We need the driven end shaft of the flail rotor. It is welded into the rotor's tube, runs in a bearing and carries the belt pulley.

Datum: the outer face of the tube's end cap; outward is positive. The cap's bore is 36.1 mm, from 0 to -16. A second disc inside the tube has a 36.2 mm bore, from -99 to -105. The shaft passes a slot that is 43 mm wide between 13 and 16, and 46 mm between 16 and 21. The bearing's 30 mm inner ring runs from 23 to 61, and this end alone locates the rotor sideways. The pulley, bore 30.01 mm with an 8 mm key, runs from 61 to 113 and is held by a washer and an M8 bolt.

Torque is 36 N m at 3,170 rpm. The belt pulls with 1.2 kN at 88. One per mower, 150 a year.

Welding pulls the rotor out of line, so the running surface has to be finished afterwards. I turn the stub from S355, which welds well, then grind the journal and mill the keyway on the finished rotor.

The 36 mm seat is 108 mm long and reaches through both discs, so they hold it against tilting. A 40 mm collar follows. One side stops against the cap and the other against the bearing ring at 23 mm, which locates the rotor. It passes the slot with 1.5 mm on each side.

The journal is 29.99 mm and serves bearing and pulley alike. Belt pull bends it at the bearing's middle with 1,200 × 46 = 55 N m, or 21 MPa. The 40 mm key bears with 2,400 N / (32 × 3) = 25 MPa. The stub ends 2 mm inside the pulley, so the M8 bolt clamps the pulley.

The part in CadQuery (millimetres):

```python
"""Drive stub. z runs outward from its inner end, so the brief's datum, the cap's outer face, lies at z = 108. The Y sizes count from the rotor's middle."""

import cadquery as cq

PITCH = {3: 0.5, 4: 0.7, 5: 0.8, 6: 1, 8: 1.25, 10: 1.5, 12: 1.75, 20: 2.5}  # coarse threads
SHAFT_D = 30
KEY_W = 8
KEY_H = 7
KEY_SINK = 4
LONG_KEY = 40
UCF_RING = (2, 40)
CUT_Y = 400
PLATE_T = 5
PLATE_Y = CUT_Y + PLATE_T
ROTOR_Y = 374
STUB_D = 40
STUB_SEAT = 36
STUB_Y0 = 276
CAP_T = 10
JOURNAL_D = SHAFT_D - 0.01
SIDE_PULLEY_Y1 = 497
CROSS_Y1 = SIDE_PULLEY_Y1 - 2
SIDE_KEY_Y = 472


def keyway(d, z, length):
    """Sinks a keyway into the +x side of a shaft along z."""
    return (
        cq.Workplane("YZ", origin=(d / 2 - KEY_SINK, 0, z))
        .slot2D(length, KEY_W, 90)
        .extrude(KEY_H)
    )


END_THREAD, END_HOLE = 24, 30  # depths of thread and drilling in the shaft's outer end


def end_hole(shaft, d=8):
    return shaft.faces(">Z").workplane().cboreHole(d - PITCH[d], d, END_THREAD, END_HOLE)


def shaft_steps(steps):
    """Revolves (diameter, z up to which it runs) from z = 0, with a lead-in at both ends."""
    points, z = [(0, 0), (steps[0][0] / 2 - 1, 0)], 1
    for d, end in steps:
        points += [(d / 2, z), (d / 2, end)]
        z = end
    points[-1:] = [(d / 2, z - 1), (d / 2 - 1, z), (0, z)]
    return cq.Workplane("XZ").polyline(points).close().revolve(360, (0, 0, 0), (0, 1, 0))


STUB_STEP, STUB_SHOULDER = (STUB_SEAT, ROTOR_Y + CAP_T - STUB_Y0), PLATE_Y + UCF_RING[0] - STUB_Y0
DRIVE_STUB = [STUB_STEP, (STUB_D, STUB_SHOULDER), (JOURNAL_D, CROSS_Y1 - STUB_Y0)]

stub = shaft_steps(DRIVE_STUB)
stub = end_hole(stub)
stub = stub.cut(keyway(SHAFT_D, SIDE_KEY_Y - STUB_Y0, LONG_KEY))

result = stub
```
